Lowest frame member of a ball launcher, 3,000 a year, kept light. Datum: floor under the pan axis; x right, y back, z up. Underside z = 33.

- Pan bearing tower at (0, 0): 22 mm way, M4 (±20, ±20), dowels (±21, 0), 3.7 mm thick at the root, in 4 mm holes.
- Gearmotor: 13 mm boss (0, 90), M4 at x -13 and 35, y 75 and 105.
- M4: base (±26, -44), (±96, 48), (±84, 184); shell (±45, -61); stop (0, 40); clip (62, 46).
- M3: board (-70 ±31, 46 ±47); resistor (37.3, -39.9), (58.7, -0.2).
- Uprights, outer faces x = ±97: M4 y 123 and 147, z 56; 3 mm pins y 117 and 155, z 48.
- 10 mm axles: y 204, z 65, 1,850 N each; a steel bridge takes their bending.
- Battery from behind: nose y 124, 138.1 wide, growing to 140. Its plug: x -44, z 53, M3 ±12.5, seat y 115.

Everything here is either a hole in one level or a face square to it, so one bent sheet does it without a tool of its own. I take 3 mm 5052: it is light, bends with an inner radius of 3 mm and takes pressed-in nuts. Black anodising finishes it.

One laser cut sets tower dowels and motor boss together, so assembly shifts the gear centres only by the play of both in their holes, about 0.2 mm either way, which the gears' backlash takes up.

Each side turns up into a flange whose outside lies at x = ±100, over the uprights. It grows taller toward the rear, so that metal is left over the axle's hole. There 1,850 N presses on 10.1 × 3 mm, or 61 MPa.

Behind y = 120 the plate forks round the battery. The fork's edges are 74 mm from the middle at the rear and close to 69.5 mm at the nose, which leads the battery to its plug. The plug sits on a small tab bent up between the arms, with a 15 x 9 mm window.

The part in build123d (millimetres):

```python
"""Floor plate. Its underside lies on z = 0 here, which is z = 33 from the floor; x and y are the brief's."""

import math
from build123d import *

CLEAR_M3, CLEAR_M4 = 3.4, 4.5
CLINCH_M3, CLINCH_M4 = 4.2, 5.4  # holes for self-clinching nuts and standoffs
BASE_POSTS = [(x * s, y) for x, y in ((26, -44), (96, 48), (84, 184)) for s in (-1, 1)]
AXLE_Y = 204
WHEEL_R = 65
AXLE_D = 10
SHEET = 3
FLOOR_Z = 33
FRAME_X = 100
UPRIGHT_Y, UPRIGHT_SCREWS, UPRIGHT_REACH = (112, 166), (123, 147), 162
FRAME_PIN, FRAME_PINS, FRAME_PIN_REACH = (3, 6), (117, 155), 170  # they set the top plate over the floor plate
FRONT_SCREW_X = 45
LOW_SCREW_Y = -61
FRONT_LUG = (20, 8)
MAIN_AT = (-70, 46)
MAIN_HOLES = [(x, y) for x in (-31, 31) for y in (-47, 47)]
RADIO_AT = (0, -45)
RADIO_HOLES = [(-30, 16), (30, 16)]
RESISTOR_AT = (48, -20)
RESISTOR_HOLES = [(-10.7, -19.85), (10.7, 19.85)]
CLAMP_SCREW = 12
FLOOR_CLAMP = (62, 58)
HEAD_Z = 218
TOWER_HOLES = [(x, y) for x in (-20, 20) for y in (-20, 20)]
TOWER_DOWELS, TOWER_DOWEL = [(-21, 0), (21, 0)], (4, 2.6)  # with the gearbox's boss they set the gears' centres
MODULE = 1.5
PINION_TEETH = 20
SECTOR_TEETH = 100
GEAR_CENTRES = MODULE * (PINION_TEETH + SECTOR_TEETH) / 2
STOP_R = 40
WORM_BOX_L = 58  # gearbox length
WORM_END = 18  # from the shaft to the gearbox's far end
WORM_BOSS = 13  # diameter of the bush round the shaft
WORM_HX = 48  # fixing holes, along the gearbox
WORM_HY = 30  # fixing holes, across
WORM_HOLES = [(WORM_END - WORM_BOX_L / 2 + x * WORM_HX / 2, y * WORM_HY / 2) for x in (-1, 1) for y in (-1, 1)]
BATTERY_W = 140
BATTERY_GUIDE = (69.5, 136, 160)
PLUG_AT = (-44, 53)
PLUG_TAB_Y = 115
PLUG_PITCH = 25


def both_sides(half):
    """A closed outline from its right half."""
    return [*half, *[(-p[0], *p[1:]) for p in reversed(half)]]


def outline(corners):
    """A flat face through corners (x, y) or (x, y, radius)."""
    spots = [Vector(*c[:2]) for c in corners]
    runs = []
    for k, (spot, corner) in enumerate(zip(spots, corners)):
        radius = corner[2] if len(corner) > 2 else 0
        a, b = (spots[k - 1] - spot).normalized(), (spots[(k + 1) % len(spots)] - spot).normalized()
        half = math.radians(a.get_angle(b)) / 2
        leg = radius / math.tan(half)
        runs.append((spot + a * leg, spot + (a + b).normalized() * (radius / math.sin(half) - radius), spot + b * leg) if radius else (spot,))
    edges = []
    for before, run in zip([runs[-1], *runs], runs):
        edges.append(Edge.make_line(before[-1], run[0]))
        edges += [Edge.make_three_point_arc(*run)] if len(run) > 1 else []
    face = Face(Wire(edges))
    return face if face.normal_at().Z > 0 else -face


def oblong(width, height, radius=0, x=0, y=0):
    return [(x + a * width / 2, y + b * height / 2, radius) for a, b in ((-1, -1), (1, -1), (1, 1), (-1, 1))]


def prism(plane, corners, height, taper=0, mode=Mode.ADD):
    """Extrudes an outline from the plane; with taper it narrows as it goes."""
    face = plane * outline(corners)
    return extrude(face if height > 0 else -face, abs(height), taper=taper, mode=mode)


def round_bar(plane, spots, diameter, depth, flare=0, mode=Mode.ADD):
    """Round bodies that start on the plane and run behind it, widening by flare degrees a side."""
    root = diameter / 2 + depth * math.tan(math.radians(flare))
    seats = [Plane(plane.from_local_coords((*spot, -depth)), plane.x_dir, plane.z_dir) for spot in spots]
    add([Solid.make_cone(root, diameter / 2, depth, seat) if flare else Solid.make_cylinder(root, depth, seat) for seat in seats], mode=mode)


def holes(plane, spots, diameter, depth, draft=0):
    round_bar(plane, spots, diameter, depth, -draft, Mode.SUBTRACT)


def plane_x(x, way=1):
    """The plane across X, with (way * y, z) as its coordinates; it faces way along X."""
    return Plane((x, 0, 0), (0, way, 0), (way, 0, 0))


def plane_y(y, way=-1):
    """The plane across Y, with (-way * x, z) as its coordinates; it faces way along Y."""
    return Plane((0, y, 0), (-way, 0, 0), (0, way, 0))


def plane_z(z, way=1):
    """The plane across Z, with (way * x, y) as its coordinates; it faces way along Z."""
    return Plane((0, 0, z), (way, 0, 0), (0, 0, way))


def flange(axis, way, face, thickness, corners, hole_list=(), window=None):
    """Bends a flange from a sheet that lies on z = 0, with an inner radius of one thickness. Its outside lies at face on the axis and looks way along it.
    corners: (place along the bend, z[, radius]) from one end of the bend to the other; hole_list: (place, z, diameter)."""
    plane = plane_x(face, way) if axis == "x" else plane_y(face, way)
    flip, up = way if axis == "x" else -way, corners[0][1] > 0
    level, start, end = 2 * thickness if up else -thickness, corners[0][0] * flip, corners[-1][0] * flip
    with BuildSketch(Plane(plane.from_local_coords((min(start, end), level, -2 * thickness)), -plane.z_dir, plane.x_dir)) as bend:
        Circle(2 * thickness)
        Circle(thickness, mode=Mode.SUBTRACT)
        Rectangle(2 * thickness, 2 * thickness, align=(Align.MAX, Align.MAX if up else Align.MIN), mode=Mode.INTERSECT)
    extrude(bend.sketch, abs(end - start), dir=plane.x_dir)
    prism(plane, [(start, level), *[(c[0] * flip, *c[1:]) for c in corners], (end, level)], -thickness)
    for place, z, diameter in hole_list:
        holes(plane, [(place * flip, z)], diameter, thickness)
    if window:
        prism(plane, [(c[0] * flip, *c[1:]) for c in window], -thickness, mode=Mode.SUBTRACT)


def front_screws(y):
    return both_sides([(FRONT_SCREW_X, y)])


SIDE_TAB_SCREWS = [(y, UPRIGHT_REACH) for y in UPRIGHT_SCREWS]
SIDE_TAB_HOLES = [*[(y, reach, CLEAR_M4) for y, reach in SIDE_TAB_SCREWS], *[(y, FRAME_PIN_REACH, FRAME_PIN[0]) for y in FRAME_PINS]]
PAN_MOTOR_HOLES = [(-x, GEAR_CENTRES + y) for x, y in WORM_HOLES]
MAIN_POSTS, RADIO_POSTS, RESISTOR_SCREWS = ([(at[0] + x, at[1] + y) for x, y in spots] for at, spots in ((MAIN_AT, MAIN_HOLES), (RADIO_AT, RADIO_HOLES), (RESISTOR_AT, RESISTOR_HOLES)))
FLOOR_CLAMP_SCREW = (FLOOR_CLAMP[0], FLOOR_CLAMP[1] - CLAMP_SCREW)

edge, front, end, arm, tab = FRAME_X - 2 * SHEET, LOW_SCREW_Y - FRONT_LUG[1], AXLE_Y + 16, BATTERY_W / 2 + 4, PLUG_TAB_Y - 2 * SHEET
x, z = PLUG_AT[0], PLUG_AT[1] - FLOOR_Z
guide, guided, ramp = BATTERY_GUIDE
side = [(60, front, 4), (110, -4, 10), (110, 102, 4), (edge, 102, 3), (edge, end), (arm, end, 4), (arm, ramp, 20), (guide, guided, 20)]
with BuildPart() as plate:
    prism(Plane.XY, [*side, (guide, 120, 3), (x + 27, 120, 3), (x + 27, tab, 3), (-guide, tab, 3), *[(-p[0], *p[1:]) for p in reversed(side)]], SHEET)
    top = plane_z(SHEET)
    holes(top, [(0, 0)], 22, SHEET)
    holes(top, [(0, GEAR_CENTRES)], WORM_BOSS + 0.1, SHEET)
    holes(top, TOWER_DOWELS, TOWER_DOWEL[0], SHEET)
    holes(top, PAN_MOTOR_HOLES, CLEAR_M4, SHEET)
    holes(top, [*TOWER_HOLES, *BASE_POSTS, *front_screws(LOW_SCREW_Y), (0, STOP_R), FLOOR_CLAMP_SCREW], CLINCH_M4, SHEET)
    holes(top, MAIN_POSTS + RESISTOR_SCREWS, CLINCH_M3, SHEET)
    for way in (-1, 1):
        seats = [*[(y, HEAD_Z - reach - FLOOR_Z, d) for y, reach, d in SIDE_TAB_HOLES], (AXLE_Y, WHEEL_R - FLOOR_Z, AXLE_D + 0.1)]
        flange("x", way, way * FRAME_X, SHEET, [(UPRIGHT_Y[0] - 2, 34, 6), (end, 47, 10)], seats)
    flange("y", 1, PLUG_TAB_Y, SHEET, [(x - 20, z + 11, 4), (x + 20, z + 11, 4)], [(x + s * PLUG_PITCH / 2, z, CLEAR_M3) for s in (-1, 1)], oblong(15, 9, 1.5, x, z))

result = plate.part
```
